Parts up to 430 x 370 mm and 25 kg are washed in this sink with cleaner at 38 °C, which drains through a filter sock 80 mm across with a 128 mm collar at y = -72; the user also pushes the whole washer by it with 30 N. The datum is the tank's flat top on the tank's axis, y to the rear: the top spans x -222 to 230 and y -230 to 216, is open over x -187 to 122 and y -197 to 187, is cut away beyond x = 130 over y -171 to 87 for the control box, whose roof lies about 4 mm lower, and 8 mm pins come through its collar 11.5 mm below, at x = 70 in front and 0 behind. Glands and a cord stand 56 mm above it over x 135 to 195 and y -115 to 120, an M20 tap with a 12 mm bore hose belongs at x = -162, y = 282, and a brush with a 23.4 mm tail and a 17 mm hose is parked at the rear. M5 screws in rivet nuts, which need 7 mm holes, hold a hose clip on the basin's rear wall, 220 mm up at x = -10 and 10, and two P-clips under the sink at x = -98 and -2, y = 299; 2,000 a year.

A basin, an underside and a push bar in one piece mean a double wall. I mould it rotationally in HDPE, 4 mm thick. Four ribs rise from the underside and fuse with the floor and the well, 6.5 mm thick there but 3.9 mm under the three grooves that cross the rib behind the well, so the two skins carry the 25 kg together.

The floor gives about 480 x 418 mm inside its radii. Most of its grooves deepen toward an 80 mm deep well, and the drain is 84 mm wide for the sock.

Underneath, a spigot enters the tank's opening with about 3 mm of room. Its pin holes are 8.5 mm with a 12.5 mm funnel. A pocket 60 mm deep clears glands and cord.

The tap stands on a raised pedestal, with a 60 mm hole below it for hose and spanner. The brush's sockets are 24 mm wide and have an 18 mm slot for its hose. The bar is 32 mm thick, with 30 mm for the fingers.

The part in build123d (millimetres):

```python
"""Sink."""

from math import atan, degrees
from build123d import *

UP = (Align.CENTER, Align.CENTER, Align.MIN)
COLLAR_R = 90
OUTLET_X = -50
PIN_XS = (70, 0)
PIN_DROP = 11.5
PIN_HOLE = 8.5
PIN_FUNNEL = 12.5
SINK_WALL = 4
SINK_HALF = 265
SINK_TAPER = 0.02
FRONT_BOW = 1100
RIM_H, PEDESTAL_H, SHELF_H, FLOOR_H, WELL_H, UNDER_H, SPIGOT_H = 248, 195, 171, 86, 6, 53, -26
UPPER_TIER = (3, -350, 384, 155), (0, -377, 402, RIM_H)
LOWER_TIER = (19, -306, 320, UNDER_H), (15, -342, 352, 170)
BASIN = (39, -262, 332, FLOOR_H), (24, -277, 343, 320)
PLINTH, SPIGOT, GLAND_ROOM = (-220, 228, -228, 214), (-183, 118, -193, 183), (134, 200, -160, 150)
GLAND_ROOM_H = 60  # lets the mains cord bend over its gland at three diameters
SPIGOT_LEAN = 0.6  # its draft, at the pins' height
LEDGE, LEDGE_H, WELL = (-190, 190, -308, -200), 218, (-96, 96, -156, 76)
PEDESTAL_X, PEDESTAL_Y, SHELF_Y = -116, 236, 278
SOCK_Y, SOCK_D, POST_PITCH = -72, 80, (176, 216)
NOTCH_Y, NOTCH_H, NOTCH_R = 318, 242, 17
BAR_R, BAR_X, BAR_ROOT, BAR_TOP = 16, 136, (362, 231), (448, 245)
GROOVE_R, GROOVE_PITCH, DRAIN_Y, CROSS_YS = 10, 45, -40, (-200, 115, 160)
KISS = 6.5  # where the two skins fuse they are this thick, less the depth of any groove above
KISS_OFFS = [  # ribs of the underside that carry floor and well: outline and height of the mouth, of the face that they meet
    ((-130, 87, 108, 158), SPIGOT_H, (-112, 72, 133, 143), FLOOR_H), ((-97, 192, 229, 261), UNDER_H, (-88, 183, 240, 250), FLOOR_H),
    *[((x - 11, x + 11, -111, 31), SPIGOT_H, (x - 5, x + 5, -105, 25), WELL_H) for x in (-69, 69)]]
NOZZLE_AT, NOZZLE_HOLE, SPANNER_HOLE = (-162, 282), 20.5, 60
HOLDER_X, HOLDER_Y, HOLDER_D, HOLDER_SLOT, HOLDER_FLARE = 209, 372, 24, 18, 6.5
CLIP_H = 220
CLIP_SCREW_X = 10
CLIP_NUT_HOLE = 7
P_CLIP_REACH = 17
P_CLIP_SCREWS = [(OUTLET_X + side * 48, NOZZLE_AT[1] + P_CLIP_REACH, UNDER_H) for side in (-1, 1)]


def bent(points, radius, d, bore=0):
    """A rod, tube or hose through the corners of its path."""
    with BuildPart() as rod:
        with BuildLine() as path:
            FilletPolyline(*points, radius=radius)
        with BuildSketch(Plane(points[0], z_dir=Vector(points[1]) - Vector(points[0]))):
            Circle(d / 2)
            if bore:
                Circle(bore / 2, mode=Mode.SUBTRACT)
        sweep(path=path.line)
    return rod.part


def oblong(outline, z, grow=0):
    x0, x1, y0, y1 = outline
    return [(x, y, z) for y in (y0 - grow, y1 + grow) for x in (x0 - grow, x1 + grow)]


def tier(inset, front, rear, z):
    return [(side * (SINK_HALF - inset - SINK_TAPER * y), y, z) for y in (front, rear) for side in (-1, 1)]


def tub(low, high, corner, edge, skin, bowed=False):
    """A drafted block between two outlines, with round corners and edges."""
    with BuildPart() as block:
        ConvexPolyhedron(low + high)
        if bowed:
            (_, y0, z0), (_, y1, z1) = low[0], high[0]
            with Locations((0, FRONT_BOW, z0)):
                Cone(FRONT_BOW - y0 - 1, FRONT_BOW - y1 - 1, z1 - z0, align=UP, mode=Mode.INTERSECT)
        if skin:
            offset(amount=-skin, kind=Kind.INTERSECTION)
        fillet([e for e in block.edges() if e.bounding_box().size.Z > 1], corner - skin)
        fillet([e for e in block.edges() if e.bounding_box().size.Z < 1], edge - skin)
    return block.part


def post(foot, top, height, edge, skin):
    """A round-topped cone that starts under z = 0."""
    with BuildPart() as cone:
        with Locations((0, 0, -10)):
            Cone(foot - skin, top - skin, height + 10 - skin, align=UP)
        fillet(cone.edges().sort_by(Axis.Z)[-1], edge - skin)
    return cone.part


def capsule(start, end, r):
    """A round-ended rod between two points."""
    run = Vector(end) - Vector(start)
    with BuildPart() as rod:
        with BuildSketch(Plane(start, x_dir=run, z_dir=run.cross(Vector(0, 0, 1)).cross(run))):
            SlotCenterPoint((run.length / 2, 0), (0, 0), 2 * r)
            split(bisect_by=Plane.XZ)
        revolve(axis=Axis(start, run))
    return rod.part


def pin_seats(outline, top):
    """Where the locking pins enter an outline's front and rear; z points outward."""
    return [Location((x, y, top - PIN_DROP), (angle, 0, 0)) for x, y, angle in zip(PIN_XS, outline[2:], (90, -90))]


def shelf(skin):
    """The step along the basin's rear wall, which rises to the nozzle's pedestal."""
    with BuildPart() as step:
        with BuildSketch(Plane.XY.offset(60)) as plan:
            Polygon((-300, PEDESTAL_Y), (PEDESTAL_X, PEDESTAL_Y), (PEDESTAL_X, SHELF_Y), (300, SHELF_Y), (300, 380), (-300, 380), align=None)
            offset(amount=-skin, kind=Kind.INTERSECTION)
            for y, radius in ((PEDESTAL_Y, 30 - skin), (SHELF_Y, 10 + skin)):
                fillet(plan.vertices().sort_by_distance((PEDESTAL_X, y))[0], radius)
        extrude(amount=160, taper=2)
        with BuildSketch(Plane.XZ) as above:
            Polygon((-320, PEDESTAL_H), (-90, PEDESTAL_H), (0, SHELF_H), (320, SHELF_H), (320, 260), (-320, 260), align=None)
            fillet([v for v in above.vertices() if abs(v.X) < 100], 120)
            offset(amount=skin)
        extrude(amount=-400, mode=Mode.SUBTRACT)
        fillet([e for e in step.edges() if e.bounding_box().min.Z > SHELF_H - 8 and e.bounding_box().max.Y < 300], 8 - skin)
    return step.part


def basin(skin):
    with BuildPart() as room:
        add(tub(*[tier(*t) for t in BASIN], 22, 12, -skin))
        add(shelf(skin), mode=Mode.SUBTRACT)
        fillet(room.edges(Select.NEW), 5 + skin)
        add(tub(oblong(LEDGE, LEDGE_H), oblong(LEDGE, 285, 5), 14, 8, -skin))  # tray in the front rim
        fillet(room.edges(Select.NEW), 9 - skin)
    return room.part


def well(skin):
    with BuildPart() as room:
        add(tub(oblong(WELL, WELL_H), oblong(WELL, 110, 5), 14, 10, -skin))
        with Locations((0, (WELL[2] + WELL[3]) / 2)), GridLocations(*POST_PITCH, 2, 2):
            add(post(27, 24, 72, 8, skin), mode=Mode.SUBTRACT)
        fillet(room.edges(Select.NEW), 4 + skin)
    return room.part


def grooves(skin):
    """Channels in the floor, each end as (x, y, depth); all but the three level cross ones fall toward the well."""
    runs = [((n * GROOVE_PITCH, y, 2), (n * GROOVE_PITCH, DRAIN_Y, 4)) for n in (-4, -3, 3, 4) for y in (-225, 195)]
    runs += [((n * GROOVE_PITCH, 220, 1.5), (n * GROOVE_PITCH, 70, 3.5)) for n in (-1, 0, 1)]
    runs += [((side * 195, DRAIN_Y, 4.3), (side * 90, DRAIN_Y, 5)) for side in (-1, 1)]
    runs += [((-195, y, 1.8), (195, y, 1.8)) for y in CROSS_YS]
    return [capsule(*[(x, y, FLOOR_H + GROOVE_R - depth) for x, y, depth in run], GROOVE_R + skin) for run in runs]


def holder(x, skin):
    """A socket through the rear rim, with a slot that lets the tool's hose in."""
    with BuildPart() as socket:
        with BuildSketch(Plane.XY.offset(100)) as plan, Locations((x, HOLDER_Y)):
            Circle(HOLDER_D / 2 + skin)
            Rectangle(HOLDER_SLOT + 2 * skin, 60, align=(Align.CENTER, Align.MIN))
            fillet(plan.vertices().filter_by_position(Axis.Y, HOLDER_Y, HOLDER_Y + HOLDER_D), 10 - skin)
        extrude(amount=RIM_H)
    return socket.part


def sink_form(skin):
    with BuildPart() as sink:
        add(tub(*[tier(*t) for t in UPPER_TIER], 18, 8, skin, bowed=True))
        bar = [(-BAR_X, *BAR_ROOT), (-BAR_X, *BAR_TOP), (BAR_X, *BAR_TOP), (BAR_X, *BAR_ROOT)]
        for feature, mode, blend in (
                (tub(*[tier(*t) for t in LOWER_TIER], 18, 8, skin, bowed=True), Mode.ADD, 4),
                (tub(oblong(PLINTH, 0), oblong(PLINTH, 70, 1), COLLAR_R, 8, skin), Mode.ADD, 5),
                (tub(oblong(SPIGOT, SPIGOT_H), oblong(SPIGOT, 20, 2), 50, 8, skin), Mode.ADD, 3),
                (tub(oblong(GLAND_ROOM, -30), oblong(GLAND_ROOM, GLAND_ROOM_H, -2), 20, 8, -skin), Mode.SUBTRACT, 7),
                (basin(skin), Mode.SUBTRACT, 7.5),
                (well(skin), Mode.SUBTRACT, 7.5),
                (Pos(0, SOCK_Y) * Solid.make_cylinder(SOCK_D / 2 + 2 + skin, 100, Plane.XY.offset(-50)), Mode.SUBTRACT, 7),
                (Solid.make_cylinder(NOTCH_R + skin, 600, Plane((-300, NOTCH_Y, NOTCH_H), z_dir=(1, 0, 0))), Mode.SUBTRACT, 6.5),
                *[(holder(x, skin), Mode.SUBTRACT, HOLDER_FLARE) for x in (-HOLDER_X, HOLDER_X)],
                (bent(bar, 24, 2 * (BAR_R - skin)), Mode.ADD, 4)):
            add(feature, mode=mode)
            fillet(sink.edges(Select.NEW), blend + skin if mode == Mode.ADD else blend - skin)
        for mouth, low, top, face in KISS_OFFS:  # inside, the powder bridges from the rib's wall to the skin above
            add(tub(oblong(mouth, low - 15), oblong(top, face - KISS), 4, 1 - skin if skin else 2.5, -skin), mode=Mode.SUBTRACT)
            for joint, blend in zip(sink.edges(Select.NEW).group_by(Axis.Z), (7 - skin, 1.5 if face == FLOOR_H else 2.4)):
                fillet(joint, blend)
        for groove in grooves(skin):
            add(groove, mode=Mode.SUBTRACT)
    return sink.part


def clip_seat():
    """On the basin's rear wall; z points into the basin."""
    (_, _, y0, z0), (_, _, y1, z1) = BASIN
    lean = (y1 - y0) / (z1 - z0)
    return Location((0, y0 + lean * (CLIP_H - z0), CLIP_H), (90 - degrees(atan(lean)), 0, 0))


with BuildPart() as sink:
    add(sink_form(0))
    add(sink_form(SINK_WALL), mode=Mode.SUBTRACT)
    with Locations((*NOZZLE_AT, PEDESTAL_H)):
        Cylinder(NOZZLE_HOLE / 2, 4 * SINK_WALL, mode=Mode.SUBTRACT)
    with Locations((*NOZZLE_AT, UNDER_H)):  # lets the hose and a box spanner in
        Cylinder(SPANNER_HOLE / 2, 4 * SINK_WALL, mode=Mode.SUBTRACT)
    with Locations(P_CLIP_SCREWS, [clip_seat() * Pos(x, 0) for x in (-CLIP_SCREW_X, CLIP_SCREW_X)]):
        Cylinder(CLIP_NUT_HOLE / 2, 4 * SINK_WALL, mode=Mode.SUBTRACT)
    with Locations(pin_seats(SPIGOT, 0)), Locations((0, 0, SPIGOT_LEAN)):
        CounterSinkHole(PIN_HOLE / 2, PIN_FUNNEL / 2, 3 * SINK_WALL, 90)

result = sink.part
```
